A crane carriage hangs from its trolleys by M12 bolts that pass down through hollow steel beams, and this part keeps each bolt from crushing its beam. The beam is a tube 60 mm square with 3 mm walls and a 20.2 mm hole in line through top and bottom; a flat trolley foot lies on the top face, and a nut 18 mm across flats bears underneath. Each bolt clamps with 25 kN and hangs about 0.5 kN of live load, which shifts as the carriage is pushed about a dry hall, and 320 are needed a year.

If a bolt pulls on a hollow beam, its 3 mm walls dish, the clamping force fades and the bolt works loose. Here that would loosen a hanging load, so the force needs a solid path from face to face.

- **Length:** 60 mm, flush with both faces of the beam.
- **Outside:** 20 mm, which slips into the 20.2 mm holes and gives the 18 mm nut a full seat.
- **Wall:** 3 mm. 25 kN on 160 mm² is 156 MPa, about two thirds of S235's yield.
- **Bore:** 14 mm, so the M12 bolt has 1 mm all round for errors between trolley and beam.

It is sawn from stock tube and welded into the beam, so it can't fall out when the trolley is changed. The weld also carries the carriage, because the nut bears on the sleeve alone and not on the beam. The beads must be dressed flush for the foot and nut, and in the beam's holes, which are still drawn plain, dressing would leave only what has burnt into the joint. So I ask the beam's designer for a 2 mm chamfer at 45° on the outer edge of each hole, and no sleeve is to be welded in without it. The sleeve's own ends stay square, which keeps its full 3 mm wall under the nut. The dressed bead then keeps a throat of 2 mm, and 0.5 kN on the 126 mm² at one end is only 4 MPa. It is powder-coated with the carriage, but beam and sleeve must be masked where the foot and nut bear, which the model doesn't mark yet. 25 kN stretches the bolt by only about 0.1 mm, and a coat that creeps under the foot and nut could take much of that.

CAD program (build123d, mm):

```python
"""Carriage sleeve."""

from functools import cache
from build123d import *

Z = Vector(0, 0, 1)
CARRIAGE_TUBE = 60
CARRIAGE_SLEEVE = (20, 3)


def rod(d, start, way, length, mode=Mode.ADD):
    add(Solid.make_cylinder(d / 2, length, Plane(start, z_dir=way)), mode=mode)


def round_tube(d, wall, length):
    rod(d, (0, 0, 0), Z, length)
    rod(d - 2 * wall, (0, 0, 0), Z, length, Mode.SUBTRACT)


@cache
def make_carriage_sleeve():
    """Its ends stay square: the beads need 2 mm chamfers in the beam's holes, as they are dressed flush"""
    with BuildPart() as sleeve:
        round_tube(*CARRIAGE_SLEEVE, CARRIAGE_TUBE)
    return sleeve.part


result = make_carriage_sleeve()
```
